- Guides a workpiece carrier to its place as a fork lowers it on a shelf, and holds it there while the vehicle brakes.
- Carrier: flat base, 92 mm along the row and 124 across, up to 12 kg.
- Datum: the carrier's centre on the shelf's top face. One pad is centred near each corner, 58 mm along the row and 64 across.
- The base may arrive up to 5 mm off along the row, and should end within about 1 mm. Across the row, other features guide it.
- Shelf: 3 mm aluminium sheet.
- The fork's bars pass 26 mm above the shelf.
- Next carrier: 164 mm along the row.
- 3,600 a year.

At 3,600 a year this must be a cut and nothing more. I saw it from 6063 flat bar, 18 x 10 mm, with two mitred ends, and weld it to the shelf, which is aluminium too.

It is 22 mm long at the foot, so its inner end stands 58 − 11 = 47 mm from the carrier's centre, 1 mm off the base's edge at 46. Each end slopes back 5 mm over the 10 mm of height. At the top the end stands 52 mm from the centre, so a base up to 6 mm off still lands on the slope and slides in. The slope is only 27° from upright, steep enough for a carrier not to hang on it.

Both ends slope alike, so the welder can't put a pad in the wrong way round. Only the two upright sides are welded, and the beads stop 3 mm short of the ends: a bead at the inner end would fill the 1 mm gap and keep the base off the shelf. At 10 mm high it stays 16 mm under the passing bars.

The model, in CadQuery:

```python
"""Shelf pad. Its sloped ends lead a carrier in. The origin is the middle of the pad's foot, not the carrier's centre; y runs along the row, and z up."""

import cadquery as cq

PAD_SIZE = (18, 22, 10)
PAD_LEAD = 5

w, length, h = PAD_SIZE
result = (
    cq.Workplane("YZ")
    .polyline([(-length / 2, 0), (length / 2, 0), (length / 2 - PAD_LEAD, h), (PAD_LEAD - length / 2, h)])
    .close()
    .extrude(w / 2, both=True)
)
```
